A remote-controlled gripper has to undo a set screw in a collar on a pipe. It needs a loose tool that a person puts in place before the run.

- Screw: 4 mm hexagon socket, up to 5 mm deep in its hole.
- Torque: 5 Nm, with peaks of 7.5 Nm, from the gripper turning about its own axis.
- The gripper has a square socket on that axis, 12.2 mm across and 4.5 deep.
- Two flat fingers close on opposite sides of the tool with 120 N. Their tips end 78.5 mm from the socket's floor and must stay 15 mm clear of the collar.
- Between runs it lies in a groove 12.4 mm wide, 8 deep and 96 long, held by a magnet in the groove's floor.
- Ten a year.

The tool has to take torque from a square socket, sit flat between two fingers and end in a 4 mm key. Square bar of 12 mm does the first two as it is bought, so I saw it to length and mill only the tip.

The square runs for 96 mm. It ends 17.5 mm past the fingertips, which keeps them clear of the collar, and it fills the storage groove. The hexagon is 16 mm long, enough to reach a screw 5 mm down and keep the square off the collar, and 3.96 mm across flats so that it slides in.

The hexagon is the weak section. At 7.5 Nm its shear stress is about 7,500 / (0.19 × 3.96³) = 640 MPa, far too much for soft steel. So it is 42CrMo4, hardened all over and tempered to 45 to 48 HRC, where it yields at about 750 MPa in shear. It is then nickel-plated, and baked straight after so that hydrogen from the plating doesn't crack it. The steel also holds to the magnet, which stainless might not.

The hexagon meets the square in a radius of 1 mm, because a sharp corner is where hardened steel cracks first, in the quench or at peak torque. Its tip has a chamfer of 0.5 mm, because a remote gripper has to find a socket with only about 0.1 mm of play. Between the two, 14.5 mm of full hexagon are left, still enough for a screw 5 mm down.

The part in CadQuery (millimetres):

```python
"""Set screw driver. A hand sets its square into the gripper's socket before the run, and the fingers keep it there; the gripper turns its ISO 2936 hexagon of 4. z = 0 is the end on the socket's floor."""

import math
import cadquery as cq

SLIP = 0.04  # off a shaft or spigot that slides into its bore
DRIVER = (12, 96, 112)
ROOT_R = 1  # where the hexagon meets the square: a sharp corner would crack
LEAD_IN = 0.5  # chamfer on the hexagon's tip

across, grip, length = DRIVER
hexagon = cq.Workplane("XY", origin=(0, 0, grip)).polygon(6, 2 * (4 - SLIP) / math.sqrt(3)).extrude(length - grip)

result = (
    cq.Workplane("XY")
    .rect(across, across)
    .extrude(grip)
    .union(hexagon)
    # the hexagon's edges on the square's end, not the square's own
    .edges(cq.selectors.BoxSelector((-across / 4, -across / 4, grip - 1), (across / 4, across / 4, grip + 1)))
    .fillet(ROOT_R)
    .faces(">Z")
    .edges()
    .chamfer(LEAD_IN)
)
```
